A belt on our robot is tightened by pushing its motor plate straight down. I need the piece that the jack screw works in, 150 a year. It sits on a flat shoulder on top of a 38 mm steel bulkhead. Measure from the bulkhead's rear face: two M8 threads in the shoulder lie 10 and 28 mm forward of it, in line.

The motor plate lies against the rear face and is 15.9 mm thick. Its top edge is 7 mm below the shoulder, and the M6 jack screw must press on the middle of it. Allow for 2 kN. Beside the line of the screws the shoulder is free for 16.4 mm on one side and 20 on the other. A carriage passes 39 mm above the shoulder.

The block has to overhang the rear face, since the jack screw stands 7.9 mm behind it. I use a plain piece of S235 flat bar, 31.75 × 12.7 mm, sawn to 54 mm. It reaches 17 mm behind the bulkhead and 37 forward, and its half width of 15.9 fits the shoulder.

The jack pushes the overhang up, so the block bends most at the nearer M8 screw, 17.9 mm from the jack. 2 kN gives 36 N m there. Less the 9 mm hole, the section has (31.75 − 9) × 12.7² / 6 = 610 mm³, so 59 MPa. The M6 thread runs right through and is over two diameters long.

Sawing, drilling and tapping finish it. Blackening protects it without filling the thread, and with its M8 screw heads it stands 21 mm high. The jack screw stands higher: an M6 × 30 on the plate's edge, 7 mm down, has the top of its 4 mm head 27 mm above the shoulder. That is still 12 mm under the carriage.

CAD program (build123d, mm):

```python
"""Jack block."""

from functools import cache
from build123d import *

T13 = 12.7
T16 = 15.88
T32 = 31.75
METRIC = {4: (0.7, 4.5, 8, 7, 3), 5: (0.8, 5.5, 10, 8.5, 4), 6: (1, 6.6, 11, 10, 5), 8: (1.25, 9, 14.5, 13, 6), 10: (1.5, 11, 17.5, 16, 8),
          12: (1.75, 13.5, 20, 18, 10), 16: (2, 17.5, 26, 24, 14), 20: (2.5, 22, 33, 30, 17), 25: (1.5,), 32: (1.5,)}
BULKHEAD_X = -10
JACK_BLOCK_X = (-27, 27)
JACK_BLOCK_SCREWS = (0, 18)
REACH_JACK_X = BULKHEAD_X - T16 / 2
DOWN = (Align.CENTER, Align.CENTER, Align.MAX)
Z = Vector(0, 0, 1)
SIDES = (-1, 1)


def outline(*corners, plane=Plane.XY):
    """A polygon; a third number rounds that corner."""
    with BuildSketch(plane) as sketch:
        Polygon(*[c[:2] for c in corners], align=None)
        for x, y, radius in (c for c in corners if len(c) > 2):
            fillet(sketch.vertices().sort_by_distance((x, y, 0))[0], radius)
    return sketch.sketch


def half_section(*corners):
    """The (radius, z) outline of a turned piece; a third number chamfers that corner."""
    with BuildSketch(Plane.XZ) as sketch:
        Polygon(*[c[:2] for c in corners], align=None)
        for r, z, size in (c for c in corners if len(c) > 2):
            chamfer(sketch.vertices().sort_by_distance((r, z, 0))[0], size)
    return sketch.sketch


def hole(*corners):
    """Cuts the (radius, z) outline of a hole at the current places."""
    with BuildPart(mode=Mode.PRIVATE) as room:
        revolve(half_section((0, 0), *corners), Axis.Z)
    add(room.part, mode=Mode.SUBTRACT)


def drilled(diameter, depth):
    Cylinder(diameter / 2, depth, align=DOWN, mode=Mode.SUBTRACT)


def clearance(size, depth):
    drilled(METRIC[size][1], depth)


def tapped(size, depth, through=False):
    """A blind thread has three pitches of core hole and the drill's point beyond it."""
    if through:
        return drilled(size, depth)
    core, floor = (size - METRIC[size][0]) / 2, depth + 3 * METRIC[size][0]
    hole((size / 2, 0), (size / 2, -depth), (core, -depth), (core, -floor), (0, -floor - 0.6 * core))


@cache
def make_jack_block():
    """Its jack screw pushes the reach motor's plate down, away from the ball screw, and so tensions the belt.
    x runs forward from the rear M8 screw, 10 mm ahead of the bulkhead's rear face; z = 0 lies on the shoulder."""
    with BuildPart() as block:
        extrude(outline(*[(x, y) for x, way in zip(JACK_BLOCK_X, SIDES) for y in (-way * T32 / 2, way * T32 / 2)]), T13, dir=Z)
        with Locations(*[(x, 0, T13) for x in JACK_BLOCK_SCREWS]):
            clearance(8, T13)
        with Locations((REACH_JACK_X, 0, T13)):
            tapped(6, T13, through=True)
    return block.part


result = make_jack_block()
```
